- Carries the motor and one end of two gear shafts in a screw jack.
- Datum: the screw's axis, as (across, up) in mm, on the plate's gear face.
- Turning nut at (0, 0): 20 x 32 x 7 ball bearing; a 14 mm screw passes through.
- Layshaft at (26.9, 23.4): 5 x 11 x 5 bearing.
- Motor at (42.9, 6.2), on the other face: 17.5 mm spigot, two M4 screws on a 29 mm circle at 50° and 230°.
- Four 8 mm pillars to a second gear plate, at (-24, -27), (-24, 35), (32, -18) and (58, 35).
- M4 spacers at (-2, -28), (2, 37) and (44, 34); an M4 plug socket screw at (-25, 5); a 10 mm cable grommet at (-11, 35).
- Room: housing of 1.2 mm sheet, outside from -33 to 66 across and -35 to 45 up, its floor rising at 30° beyond 18.
- Load: 800 N pulls the nut's bearing into the plate.
- 200 a year.

Two gear meshes depend on this plate, so the positions of three bores matter more than its outline. A laser-cut blank of 6061-T6 gives the shape. Both bearing seats, the motor's register and the four pillar seats are then bored in one set-up.

Thickness follows from the large bearing: a 7 mm seat plus a 3 mm shoulder makes 10 mm. At 800 N the shoulder shears at 800 / (π x 32 x 3) = 2.7 MPa. Between the pillars the plate bends with about 14 N m; through the big bore that is about 20 MPa.

The seats are 32.01 and 11.01 mm, so the bearings slip in and are never pressed through their balls. Behind each seat a smaller relief, 1 mm deeper, keeps the turning inner ring off the plate.

The pillars sit 2 mm deep in 8 mm seats, which locate the second plate. The screw passes with 1 mm all round. One lower corner is cut at 30° to follow the housing's floor.

The model, in build123d:

```python
"""Motor plate. x is across and y up from the screw's axis; the motor's face lies at z = 0, the gear face at z = 10."""

from math import cos, radians, sin, tan
from build123d import *

PLAY = 0.5
B685 = (5, 11, 5)
B6804 = (20, 32, 7)
SEAT_PLAY = 0.01
COVER_Y = (-33, 66)
COVER_Z = (-35, 45)
SHEET = 1.2
MOTOR_PLATE_T = 10
INSIDE_Y = (COVER_Y[0] + SHEET, COVER_Y[1] - SHEET)
INSIDE_Z = (COVER_Z[0] + SHEET, COVER_Z[1] - SHEET - PLAY)
BEVEL, BEVEL_Y = 30, 18  # beyond 18 across the housing's floor rises at 30 degrees, to stay a finger's 25 mm from a rail of the machine
STAGE_1 = (0.5, 18, 76)
STAGE_2 = (0.8, 17, 72)
LAY_ANGLE, MOTOR_ANGLE, MOTOR_SCREW_ANGLE = 41, -47, 50
MOTOR_SPIGOT = 17.5
MOTOR_PCD = 29
SCREW_D = 14
PILLAR_D, PILLAR_SEAT = 8, 2
PILLARS = [(-24, -27), (-24, 35), (32, -18), (58, 35)]
STANDOFFS = [(-2, -28), (2, 37), (44, 34)]
WIRE_WAY = (-11, 35)
WIRE_WAY_D = 10
HARNESS_SCREW = (-25, 5)


def polar(r, angle, centre=(0, 0)):
    return (centre[0] + r * cos(radians(angle)), centre[1] + r * sin(radians(angle)))


LAY_AT = polar(STAGE_2[0] * (STAGE_2[1] + STAGE_2[2]) / 2, LAY_ANGLE)
MOTOR_AT = polar(STAGE_1[0] * (STAGE_1[1] + STAGE_1[2]) / 2, MOTOR_ANGLE, LAY_AT)
MOTOR_SCREWS = [polar(MOTOR_PCD / 2, MOTOR_SCREW_ANGLE + a, MOTOR_AT) for a in (0, 180)]
UP = (Align.CENTER, Align.CENTER, Align.MIN)
DOWN = (Align.CENTER, Align.CENTER, Align.MAX)


def outline(points, plane=Plane.XY):
    """A polygon; a third number rounds that corner."""
    corners = [p[:2] for p in points]
    if sum(a[0] * b[1] - b[0] * a[1] for a, b in zip(corners, corners[1:] + corners[:1])) < 0:
        corners.reverse()
    with BuildSketch(plane) as sketch:
        Polygon(*corners, align=None)
        for x, y, radius in (p for p in points if len(p) > 2):
            fillet(sketch.vertices().sort_by_distance((x, y, 0))[0], radius)
    return sketch.sketch


LEAD_IN = 0.4


def mouth(at, along, d):
    """The lead-in chamfer of a bore, to subtract."""
    with BuildPart() as part:
        Cone(d / 2 + LEAD_IN, d / 2 - LEAD_IN, 2 * LEAD_IN, align=UP)
    return Plane(at, z_dir=along) * part.part


def plate_blank(t):
    (y0, y1), (z0, z1) = INSIDE_Y, INSIDE_Z
    crease = BEVEL_Y - SHEET * tan(radians(BEVEL / 2))
    with BuildPart() as part:
        extrude(outline([(y0, z0, 2), (crease, z0, 2), (y1, z0 + (y1 - crease) * tan(radians(BEVEL)), 2), (y1, z1, 2), (y0, z1, 2)]), t)
    return part.part


BEARING_RELIEF = 1
NUT_SEAT, LAY_SEAT = B6804[1] + SEAT_PLAY, B685[1] + SEAT_PLAY  # the bearings are pressed on their shafts, and slip into the plates


def gear_seats(nut_float=0, lay_float=0):
    """What motor plate and rear plate share, from their gear face: place, diameter, depth (None: through)."""
    return [((0, 0), NUT_SEAT, B6804[2] + nut_float), ((0, 0), 28.5, B6804[2] + BEARING_RELIEF), ((0, 0), SCREW_D + 2, None),
            (LAY_AT, LAY_SEAT, B685[2] + lay_float), (LAY_AT, 9, B685[2] + BEARING_RELIEF), (WIRE_WAY, WIRE_WAY_D, None),
            *[(p, PILLAR_D, PILLAR_SEAT) for p in PILLARS], *[(p, 4.5, None) for p in PILLARS]]


MOTOR_PLATE_SEATS = gear_seats() + [(MOTOR_AT, MOTOR_SPIGOT, None)] + [(p, 4.5, None) for p in MOTOR_SCREWS]
MOTOR_PLATE_THREADS = STANDOFFS + [HARNESS_SCREW]
GEAR_MOUTHS = [((0, 0), NUT_SEAT), (LAY_AT, LAY_SEAT), (WIRE_WAY, WIRE_WAY_D), *[(p, PILLAR_D) for p in PILLARS]]

with BuildPart() as part:
    add(plate_blank(MOTOR_PLATE_T))
    for at, d, depth in MOTOR_PLATE_SEATS + [(p, 4, None) for p in MOTOR_PLATE_THREADS]:
        with Locations((*at, MOTOR_PLATE_T)):
            Cylinder(d / 2, depth or MOTOR_PLATE_T, align=DOWN, mode=Mode.SUBTRACT)
    for at, d in GEAR_MOUTHS:
        add(mouth((*at, MOTOR_PLATE_T), (0, 0, -1), d), mode=Mode.SUBTRACT)

result = part.part
```
